Outdoor conveyor bearings get dust and hose water thrown straight at their rubber seals. We want a guard that turns with the shaft and throws most of it off first, one on each side.

From the ball plane outward: the seal's outer face is at 9.6 from radius 29.8 up, and its lip, close to the turning ring, can rise to 9.1 when grease is pumped in. The standing outer ring has a mouth of 75 mm diameter and ends at 12. The guard must not touch any of these. It sits on the turning inner ring, a plain ground cylinder of 57 mm, and has to stay put without further parts. Locking screws start at 17.7, so keep short of them. Speed is 400 rpm; 100,000 a year.

I press it from 0.6 mm DC01 strip: blank a ring, draw its hole into a collar, emboss the ribs, shave the bore and blacken it.

The collar's bore is 56.9, so it holds on the 57 mm ring by 0.1 of grip alone. It points inward and is 2.5 long. With the disc's outer face flush with the outer ring at 12, the collar ends at 9.5, clear of the raised lip by 0.4.

The rim is 74 mm across and runs inside the 75 mm mouth with 0.5 all round, a narrow path for dirt. Pressing the guard on against a tool that stops on the outer ring's face sets its depth.

The collar's bend has an inside radius of one thickness, so the strip draws without cracking. Four shallow pointed ribs stand 1.1 outward, far short of the screws.

The part in CadQuery (millimetres):

```python
"""Flinger. z = 0 is the disc's outer face, 12 from the ball plane; +z points outward, away from the balls."""

import cadquery as cq

land_d = 57
flinger_t, flinger_r, flinger_bend = 0.6, 37, 0.6
collar_l, collar_grip = 2.5, 0.1  # pressed onto the inner ring
rib_count = 4
rib_w = 4
rib_h = 1.1
rib_from, rib_peak, rib_to = 29.7, 30.8, 36.3
collar_d = land_d - collar_grip


def make_dish(drop, outer_r, depth, bore=collar_d):
    """The solid under one face of the flinger (drop 0: outside, flinger_t: inside), with its ribs."""
    a = cq.Vector(rib_from, -rib_w / 2, -drop)
    b = cq.Vector(rib_to, 0, -drop)
    c = cq.Vector(rib_from, rib_w / 2, -drop)
    peak = cq.Vector(rib_peak, 0, rib_h - drop)
    sides = [
        cq.Face.makeFromWires(cq.Wire.makePolygon(points, close=True))
        for points in ([a, c, b], [a, b, peak], [b, c, peak], [c, a, peak])
    ]
    rib = cq.Workplane(obj=cq.Solid.makeSolid(cq.Shell.makeShell(sides)))

    bend_r = flinger_bend + flinger_t - drop
    dish = (
        cq.Workplane("XZ")
        .moveTo(bore / 2 + drop, -depth)
        .lineTo(bore / 2 + drop, -drop - bend_r)
        .tangentArcPoint((bend_r, bend_r))
        .lineTo(outer_r, -drop)
        .lineTo(outer_r, -depth)
        .close()
        .revolve(360, (0, 0, 0), (0, 1, 0))
    )
    for i in range(rib_count):
        dish = dish.union(rib.rotate((0, 0, 0), (0, 0, 1), i * 360 / rib_count))
    return dish


result = make_dish(0, flinger_r, collar_l).cut(make_dish(flinger_t, 2 * flinger_r, 2 * collar_l))
```
